- Purpose: guides the stem that rises when somebody lifts the nose of a robotic mower's shell. It sits in the top of a coil spring.
- Heights are from the spring's upper end, z = 0, on the common axis; mm.
- Spring below z = 0: 15 inside, 3 wire. The sleeve must stay in it when the shell is lifted.
- Stem: 8 diameter, glass-filled PBT. It slides 10 upward. Its collar, 13 across, comes down on the sleeve at z = 11. A clip, 12 across, must strike the sleeve's lower end at z = −7 to end the lift.
- A rubber boot hangs above: stay below z = 14 and within 14 of the axis.
- Loads: 10 N sideways on the stem at z = 30; up to 40 N through the clip.
- It must never jam, wet or dusty.
- Yearly need: 60,000.

Free sliding decides this part. Acetal runs well against the stem's PBT and hardly swells in the wet. The bore is 8.3 mm at its tightest, 0.3 mm more than the stem, and 18 mm long, over twice the stem's diameter, so a side push tilts the stem only slightly.

Two cores form the bore and meet at z = 0, each with 0.6 degrees of draft. The tight place is therefore in the middle, and both mouths are a little wider.

Both end faces are stops. The upper one, at z = 11, carries the stem's collar; the lower one, at z = −7, meets the clip.

Outside, a 15.24 mm spigot spreads the spring slightly, a 22 mm flange rests on its end, and two lugs 0.55 mm high lie between its turns against the 40 N pull. The injection mould opens along the axis for the sake of the bore, so two slides free the lugs.

The part in CadQuery (millimetres):

```python
"""Lift sleeve. The spring's upper end, from which the brief measures, is at z = 42 here (POST_CAP)."""

import math
import cadquery as cq

POST_SPRING_Z, POST_SPRING_L, POST_SPRING_D, POST_WIRE = 3, 39, 21, 3
POST_LUGS = [(0, 5.05), (180, 3.25)]  # angle, and height on the spring, of the lugs that lie between its turns


def tan(angle):
    return math.tan(math.radians(angle))


def waisted(d, z0, waist, z1):
    """A guide bore formed by two cores that meet at its waist."""
    levels = [(d / 2 + abs(z - waist) * tan(0.6), z) for z in (z0, waist, z1)]
    return cq.Workplane("XZ").polyline([(0, z0), *levels, (0, z1)]).close().revolve(360, (0, 0, 0), (0, 1, 0))


SPIGOT_D = POST_SPRING_D - 2 * POST_WIRE + 0.24  # the spring is screwed onto it
POST_CAP = POST_SPRING_Z + POST_SPRING_L
SLEEVE_TOP = POST_CAP + 11


def spigot_lug(angle, z):
    """A short thread on the spigot at the spring's upper end."""
    return (
        cq.Workplane("YZ", origin=(SPIGOT_D / 2 - 0.5, 0, POST_CAP - z))
        .rect(4 + 2 * 0.2, 2 + 2 * 0.2)
        .workplane(offset=0.5 + 0.55)
        .rect(4 - 2 * 0.55, 2 - 2 * 0.55)
        .loft(ruled=True)
        .rotate((0, 0, 0), (0, 0, 1), angle)
    )


sleeve = (
    cq.Workplane("XZ")
    .polyline([
        (0, POST_CAP - 7),
        (SPIGOT_D / 2, POST_CAP - 7),
        (SPIGOT_D / 2, POST_CAP),
        (11, POST_CAP),
        (11, POST_CAP + 2.6),
        (6.8, POST_CAP + 2.6),
        (6.6, SLEEVE_TOP),
        (0, SLEEVE_TOP),
    ])
    .close()
    .revolve(360, (0, 0, 0), (0, 1, 0))
)
for angle, z in POST_LUGS:
    sleeve = sleeve.union(spigot_lug(angle, z))
sleeve = sleeve.cut(waisted(8.3, POST_CAP - 7, POST_CAP, SLEEVE_TOP))

result = sleeve
```
